Four fingers of a posable display hand stand on this plate, which closes the top of the palm. Millimetres; the finger pivots lie at z = 0, z points out of the palm, y to its back, x toward the little finger.

- Finger balls of 18, 18, 18 and 17.5 at (−5, −0.5), (15, 3), (36.5, 4), (55.5, −2), turned 3, 2, 0 and −2° about z. They swing from 20° back to 70° forward.
- Finger tongues: 3 thick, 9 high, reaching 20 down (outer fingers) or 27.5 (inner), set 2 or 4 toward the palm. Tapped M2.5 at 16.5 or 24 down, 1.5 behind their middle; screws come from the nearer side.
- Palm rim: z −7.6, about 85 × 30, curve supplied.
- Brackets, 9 wide, from the front: tops at z −12.5, (4.8, 2.5), (25.7, 2.5), (46.5, 2.5); 3 × 10 screws rise through 3.5.
- Load: 20 N at a fingertip, 109.5 out.
- Metal look.

A push of 20 N at 109.5 mm is 2.2 N m on one finger, so each tongue needs a deep socket, not just a screw. Under every cup I put a sleeve with 1.6 mm walls that runs down to the tongue's end. It holds the lowest 11 mm of an outer tongue and 18 mm of an inner one; above that the tongue stands free in the cup. Webs 1.5 mm thick tie the sleeves to the three screw bosses.

The plate is moulded in ABS and plated. Cups and slots draw upward, sleeves and bosses downward. The slots are 3.15 mm wide at the floor and open by 0.6° a side. Each tongue screw pulls its tongue against one drafted wall, which removes the play at the price of a 0.6° lean.

The cups clear the balls by 0.3 mm all round, and a scoop on the palm side lets a finger lie 70° forward. A lip 1.5 mm high locates the plate inside the palm's rim and is notched for the brackets. The tongue screws' holes are drilled to 2.7 mm, across the draw.

CAD program (CadQuery, mm):

```python
"""Knuckle plate."""

import math
import cadquery as cq

WALL = 2.5  # mouldings in general
PALM_ROWS = [  # z, left, right, front, back, front_n, back_n, mound, hollow, ridge, fold
    (0, -24, 24, 24, 24, 2.0, 2.0, 0, 0, 0, 0),
    (10, -27, 36, 25, 22.5, 2.4, 2.1, 2.5, 0.5, 0, 0),
    (20, -28.5, 46, 23.5, 21.5, 2.8, 2.2, 7.5, 2, 0, 0),
    (30, -29, 53.5, 20.5, 20.5, 3.1, 2.3, 9, 3, 0, 0),
    (40, -28.5, 58.5, 17.5, 20, 3.3, 2.3, 4.5, 3.5, 0, 0.8),
    (50, -27, 62, 15, 19.5, 3.5, 2.3, 1, 3.5, 0.1, 2),
    (60, -24.5, 64.5, 14, 18.5, 3.7, 2.3, 0, 3.5, 0.3, 2),
    (70, -22, 66.5, 13.5, 17.5, 3.8, 2.3, 0, 3.5, 0.6, 1),
    (80, -18.5, 68, 13, 16.5, 3.8, 2.3, 0, 3.5, 0.9, 0),
    (90, -15, 69, 13, 15.5, 3.8, 2.3, 0, 3.5, 1, 0),
    (100, -11.5, 70, 13, 14.5, 3.8, 2.3, 0, 3.5, 1, 0),
]
PALM_LEAN = 0.25  # the palm's widest line runs forward by this for each millimetre up
PALM_DRAFT, PALM_OVERRUN = 2, 1.5
MOUND_X, MOUND_WIDTH = -13, 14
FOLD_IN, FOLD_WIDTH = 7, 4.5  # from the palm's edge
RIDGE_X, RIDGE_PITCH = 33, 21
COVER_PILOT = 2.4
KNUCKLES = cq.Location((0, -23, 83), (0, 0, 1), 4) * cq.Location((0, 0, 0), (0, 1, 0), 11) * cq.Location((0, 0, 0), (1, 0, 0), 35)
PLATE_TOP, PLATE_SEAM = -2.5, -7.6  # the cups don't draw with the shells, so they are a piece of their own, with a seam
PLATE_EDGE = [(PLATE_SEAM, 0), (PLATE_TOP - 1.2, 0.6), (PLATE_TOP, 0.9)]  # height, and set-in from the palm's outline
PLATE_T, LIP_H, LIP_T, LIP_PLAY, LIP_TAPER = 3.5, 1.5, 1.8, 0.25, 28
BOWL_WALL, SLEEVE_WALL, SLEEVE_FLOOR, BRACE_T = 1.5, 1.6, 1.2, 1.5
STRAIGHT = 20  # a straight finger leans back by this from the plate's normal
PLATE_SCREWS = [(4.8, 2.5), (25.7, 2.5), (46.5, 2.5)]  # between the cups; they draw the plate down onto three brackets of the front shell
PLATE_BOSS_D, PLATE_PILOT_L = 6.5, 7.2
SHELF_Z = -12.5
BRACKET_W = 9
BRACKET_PLAY = 0.6
TONGUE_SCREW_L = 6
TONGUE_SCREW_CLEAR = 2.7
TONGUE_SCREW_BACK = 1.5  # it lies this far behind the shank's middle, to pass the front shell's edge
KNUCKLE_BEND = 90
TONGUE_T = 3


class Tongue:
    def __init__(self, head, height, drop, shank, hole):
        self.head, self.height, self.drop, self.shank, self.hole = head, height, drop, shank, hole


OUTER_TONGUE = Tongue(8.4, 9, 2, 20, 16.5)  # index and little knuckle
INNER_TONGUE = Tongue(8.6, 9, 4, 27.5, 24)  # a driver reaches its screw below the outer sleeve
SEAT_PLAY_T, SEAT_PLAY_H = 0.15, 0.2  # of a shank in thickness and height; it bottoms at its end
CUP_PLAY = 0.3
SCOOP_LESS = 2  # degrees in which a bent segment takes up that play and lands in the scoop
CORE_DRAFT = 0.6


class Digit:
    """Place on the knuckle plate; diameter and tongue at the knuckle."""

    def __init__(self, x, y, turn, d, tongue):
        self.x, self.y, self.turn, self.d, self.tongue = x, y, turn, d, tongue


FINGER_D, LITTLE_D = 18, 17.5
INDEX = Digit(-5, -0.5, 3, FINGER_D, OUTER_TONGUE)
MIDDLE = Digit(15, 3, 2, FINGER_D, INNER_TONGUE)
RING = Digit(36.5, 4, 0, FINGER_D, INNER_TONGUE)
LITTLE = Digit(55.5, -2, -2, LITTLE_D, OUTER_TONGUE)
FINGERS = (INDEX, MIDDLE, RING, LITTLE)
UPRIGHT = cq.Plane((0, 0, 0), (0, 0, 1), (0, 1, 0)).location  # a link has x along it, y along its hinge and z to its back


def tan(degrees):
    return math.tan(math.radians(degrees))


def drafted_box(plane, width, height, depth, draft, corner=0.0):
    """A block that stands on the plane and narrows by the draft; a negative draft widens it."""
    def section(rise):
        sketch = cq.Sketch().rect(width - 2 * rise * tan(draft), height - 2 * rise * tan(draft))
        if corner:
            sketch = sketch.vertices().fillet(corner)
        return sketch.moved(cq.Location((0, 0, rise)))

    return cq.Workplane(plane).placeSketch(section(0), section(depth)).loft(clean=False).val()


def turned(points):
    """The solid that an outline of (radius, height) sweeps round the z axis."""
    return cq.Workplane("XZ").polyline(points).close().revolve(360, (0, 0, 0), (0, 1, 0), clean=False).val()


def cone(d, depth, draft):
    return turned([(0, 0), (d / 2, 0), (d / 2 - depth * tan(draft), depth), (0, depth)])


def facing(x, y, z, normal):
    return cq.Plane((x, y, z), (0, 1, 0) if normal[0] else (1, 0, 0), normal)


def barrel(d, length):
    """A round bar along x with a ball end on the pivot."""
    r = d / 2
    return (
        cq.Workplane("XZ")
        .moveTo(-r, 0)
        .threePointArc((-r * math.sqrt(0.5), -r * math.sqrt(0.5)), (0, -r))
        .lineTo(length, -r)
        .lineTo(length, 0)
        .close()
        .revolve(360, (0, 0, 0), (1, 0, 0), clean=False)
        .val()
    )


def cup_room(d, bend):
    """Room for a ball end on the origin, with the scoop that it lands in when bent."""
    return barrel(d + 2 * CUP_PLAY, 2 * d).moved(cq.Location((0, 0, 0), (0, 1, 0), bend - SCOOP_LESS))


def seat_height(tongue):
    """At the seat's floor. A shank has its full height at the head's edge, and tapers with the draft of its seat."""
    return tongue.height - 2 * (tongue.shank - tongue.head) * tan(CORE_DRAFT) + SEAT_PLAY_H


def half_section(row, side):
    """One shell's outline at a row, closed by a line a little beyond the parting."""
    z, left, right, front, back, front_n, back_n, mound, hollow, ridge, fold = row
    depth, power = (front, front_n) if side < 0 else (back, back_n)
    middle, half, start = (left + right) / 2, (right - left) / 2, -PALM_LEAN * z - side * PALM_OVERRUN
    fine, count = [], 28
    for k in range(601):
        turn = k * math.pi / 600
        across, rise = math.copysign(abs(math.cos(turn)) ** (2 / power), math.cos(turn)), (math.sin(turn) ** (2 / power) if 0 < k < 600 else 0)
        x = middle + (half - rise * depth * tan(PALM_DRAFT)) * across
        if side < 0:
            swell = mound * math.exp(-(((x - MOUND_X) / MOUND_WIDTH) ** 2)) - hollow * (1 - across**2) ** 2
            swell -= fold * math.exp(-(((x - left - FOLD_IN) / FOLD_WIDTH) ** 2))
        else:
            swell = ridge * math.cos(2 * math.pi * (x - RIDGE_X) / RIDGE_PITCH) * rise**2
        fine.append(cq.Vector(x, start + side * rise * (depth + PALM_OVERRUN + swell), z))
    run = [0]
    for a, b in zip(fine, fine[1:]):
        run.append(run[-1] + (b - a).Length)
    points, i = [fine[0]], 0
    for k in range(1, count):
        s = run[-1] * k / count
        while run[i + 1] <= s:
            i += 1
        points.append(fine[i] + (fine[i + 1] - fine[i]) * ((s - run[i]) / (run[i + 1] - run[i])))
    points.append(fine[-1])
    ways = [cq.Vector(-tan(PALM_DRAFT), way * side, 0).normalized() * (run[-1] / count) for way in (1, -1)]
    skin = cq.Edge.makeSpline(points, tangents=ways, parameters=list(range(count + 1)), scale=False)
    return cq.Wire.assembleEdges([skin, cq.Edge.makeLine(points[-1], points[0])])


def wall(slope):
    return WALL * math.hypot(1, slope)


def inner_rows():
    """The rows of the room: less the wall, which counts for more where the skin slopes."""
    rows = []
    for k, (z, left, right, front, back, *shape) in enumerate(PALM_ROWS):
        below, above = PALM_ROWS[max(k - 1, 0)], PALM_ROWS[min(k + 1, len(PALM_ROWS) - 1)]
        rise, to_left, to_right, to_front, to_back, _, _, to_mound, *_ = [b - a for a, b in zip(below, above)]
        rows.append((
            z,
            left + wall(to_left / rise),
            right - wall(to_right / rise),
            front - wall((to_front + to_mound) / rise + PALM_LEAN),
            back - wall(to_back / rise - PALM_LEAN),
            *shape,
        ))
    return rows


def seam_plane():
    return cq.Plane(KNUCKLES * cq.Location((0, 0, PLATE_SEAM)))


def palm_skin(side, inner=False):
    return cq.Solid.makeLoft([half_section(row, side) for row in (inner_rows() if inner else PALM_ROWS)])


def shell_draw():
    """The way that the shells part, in the knuckle plate's frame."""
    plane = cq.Plane(KNUCKLES)
    return plane.toLocalCoords(plane.origin + cq.Vector(0, 1, 0))


def shelves():
    """The place of each bracket in the knuckle plate's frame: on top of its shelf, with z along the screw and the shell's draw in the yz plane."""
    draw = shell_draw()
    return [cq.Plane((x, y, SHELF_Z), (draw.y, -draw.x, 0), (0, 0, 1)).location for x, y in PLATE_SCREWS]


def seam_points(inner):
    """The outline of both shells where the plate lies on them, anticlockwise in the plate's plane."""
    plane, points = seam_plane(), []
    for side in (1, -1):
        section = cq.Face.makePlane(400, 400, plane.origin, plane.zDir).intersect(palm_skin(side, inner))
        rim = max(section.Edges(), key=lambda e: e.Length())
        length = rim.Length()
        spots = [rim.positionAt((1.5 + k * (length - 3) / 26) / length) for k in range(27)]
        spots = [plane.toLocalCoords(p) for p in spots]
        points += (spots if (spots[0].x - spots[-1].x) * side > 0 else spots[::-1])[:-1]
    return points


OUTER_SEAM, INNER_SEAM = seam_points(False), seam_points(True)


def seam_outline(points, z, set_in):
    """That outline at height z, set in."""
    along = [(after - before).normalized() for before, after in zip(points[-1:] + points, points[1:] + points[:1])]
    spots = [cq.Vector(p.x - way.y * set_in, p.y + way.x * set_in, z) for p, way in zip(points, along)]
    return cq.Wire.assembleEdges([cq.Edge.makeSpline(spots, periodic=True, parameters=list(range(len(spots) + 1)))])


def socket(finger):
    """The place of a finger's cup and sleeve on the plate."""
    return cq.Location((finger.x, finger.y, 0), (0, 0, 1), finger.turn) * UPRIGHT


def plate_crown():
    return cq.Workplane(obj=cq.Solid.makeLoft([seam_outline(OUTER_SEAM, z, set_in) for z, set_in in PLATE_EDGE]))


def screw_side(finger):
    """A tongue screw comes from the nearer edge of the palm."""
    return -1 if finger in (INDEX, MIDDLE) else 1


def stand(finger):
    """Where a knuckle tongue stands: its screw draws it flat against the drafted near wall of the sleeve."""
    return socket(finger) * cq.Location((0, 0, 0), (0, 0, 1), screw_side(finger) * CORE_DRAFT)


def sleeve_floor(finger, below=0.0):
    """The floor of a sleeve's slot, about the pivot. The slot's play lies away from the screw."""
    tongue = finger.tongue
    return facing(-tongue.shank - below, -screw_side(finger) * (SEAT_PLAY_T / 2 + tongue.shank * tan(CORE_DRAFT)), -tongue.drop, (1, 0, 0))


def sleeve(finger):
    """Bowl and sleeve under a knuckle, about its pivot."""
    foot, top = sleeve_floor(finger, SLEEVE_FLOOR), PLATE_TOP - 2
    r = finger.d / 2 + CUP_PLAY + BOWL_WALL
    below = cq.Workplane("YZ", origin=(top, 0, 0)).rect(4 * r, 4 * r).extrude(-2 * r)
    return (
        cq.Workplane("XY")
        .sphere(r)
        .intersect(below, clean=False)
        .union(
            drafted_box(foot, TONGUE_T + SEAT_PLAY_T + 2 * SLEEVE_WALL, seat_height(finger.tongue) + 2 * SLEEVE_WALL, top - foot.origin.x, -CORE_DRAFT, SLEEVE_WALL),
            clean=False,
        )
        .val()
    )


def plate_bosses():
    """A boss over each bracket, and webs that tie it to the sleeves on both sides."""
    height, made = PLATE_TOP - 2.5 - SHELF_Z, []
    for (x, y), pair in zip(PLATE_SCREWS, zip(FINGERS, FINGERS[1:])):
        foot = cq.Vector(x, y, SHELF_Z)
        made.append(cone(PLATE_BOSS_D, height, -CORE_DRAFT).moved(cq.Location(foot)))
        for finger in pair:
            way = cq.Vector(finger.x - x, finger.y - finger.tongue.drop / 2 - y, 0)
            plane = cq.Plane(foot + way * 0.5 + cq.Vector(0, 0, 1), way, (0, 0, 1))
            made.append(drafted_box(plane, way.Length - TONGUE_T, BRACE_T, height - 1, -CORE_DRAFT))
    return cq.Workplane("XY").newObject(made)


def plate_pilots():
    r, lead = COVER_PILOT / 2, 0.4
    pilot = turned([(0, 0), (r + lead, 0), (r + PLATE_PILOT_L * tan(CORE_DRAFT), lead), (r, PLATE_PILOT_L), (0, PLATE_PILOT_L)])
    return cq.Workplane("XY").newObject([pilot.moved(shelf) for shelf in shelves()])


def tongue_screw_place(finger):
    """On the sleeve's wall, where a tongue screw bears, with z toward its head."""
    tongue, seat = finger.tongue, TONGUE_T / 2 + SLEEVE_WALL + SLEEVE_FLOOR * tan(CORE_DRAFT)
    spot = cq.Location((-tongue.hole, 0, TONGUE_SCREW_BACK - tongue.drop), (1, 0, 0), -90 * screw_side(finger))
    return stand(finger) * spot * cq.Location((0, 0, seat))


def tongue_screw_holes():
    hole = cone(TONGUE_SCREW_CLEAR, TONGUE_SCREW_L + 2, 0).moved(cq.Location((0, 0, -TONGUE_SCREW_L - 1)))
    return cq.Workplane("XY").newObject([hole.moved(tongue_screw_place(finger)) for finger in FINGERS])


def knuckle_room(finger):
    """Cup, scoop and the tongue's slot, about the pivot."""
    slot = drafted_box(sleeve_floor(finger), TONGUE_T + SEAT_PLAY_T, seat_height(finger.tongue), finger.tongue.shank, -CORE_DRAFT)
    return cq.Workplane(obj=cup_room(finger.d, KNUCKLE_BEND - STRAIGHT)).union(slot, clean=False).val()


def at_knuckles(feature):
    row = cq.Workplane("XY")
    for finger in FINGERS:
        row = row.union(cq.Workplane(obj=feature(finger).moved(socket(finger))), clean=False)
    return row


def plate_lip():
    """It locates the plate in the shells, tapers to pass their leaning walls, and is notched for the brackets."""
    lip = cq.Solid.makeLoft([
        seam_outline(INNER_SEAM, PLATE_SEAM, LIP_PLAY),
        seam_outline(INNER_SEAM, PLATE_SEAM - LIP_H, LIP_PLAY + LIP_H * tan(LIP_TAPER)),
    ])
    notch = (
        cq.Workplane("XY")
        .box(BRACKET_W + 2 * BRACKET_PLAY, 2 * BRACKET_W, 2 * (PLATE_SEAM - SHELF_Z), centered=(True, False, False))
        .translate((0, -PLATE_BOSS_D - 2 * BRACKET_W, 0))
        .val()
    )
    return cq.Workplane(obj=lip).cut(cq.Workplane("XY").newObject([notch.moved(shelf) for shelf in shelves()]), clean=False)


def scoop_wall(finger):
    lean = cq.Location((0, 0, 0), (0, 1, 0), KNUCKLE_BEND - STRAIGHT - SCOOP_LESS)
    return cone(finger.d + 2 * BOWL_WALL, finger.d, 0).moved(lean * facing(0, 0, 0, (1, 0, 0)).location)


def plate_recess():
    room = cq.Workplane(obj=cq.Solid.makeLoft([
        seam_outline(INNER_SEAM, PLATE_SEAM - LIP_H, LIP_PLAY + LIP_T),
        seam_outline(INNER_SEAM, PLATE_TOP - PLATE_T, LIP_PLAY + LIP_T + 0.3),
    ]))
    for finger in FINGERS:
        room = room.cut(cq.Workplane(obj=scoop_wall(finger).moved(socket(finger))), clean=False)
    return room


result = (
    plate_crown()
    .union(plate_lip(), clean=False)
    .cut(plate_recess(), clean=False)
    .union(at_knuckles(sleeve), clean=False)
    .union(plate_bosses(), clean=False)
    .cut(at_knuckles(knuckle_room), clean=False)
    .cut(plate_pilots(), clean=False)
    .cut(tongue_screw_holes(), clean=False)
)
```
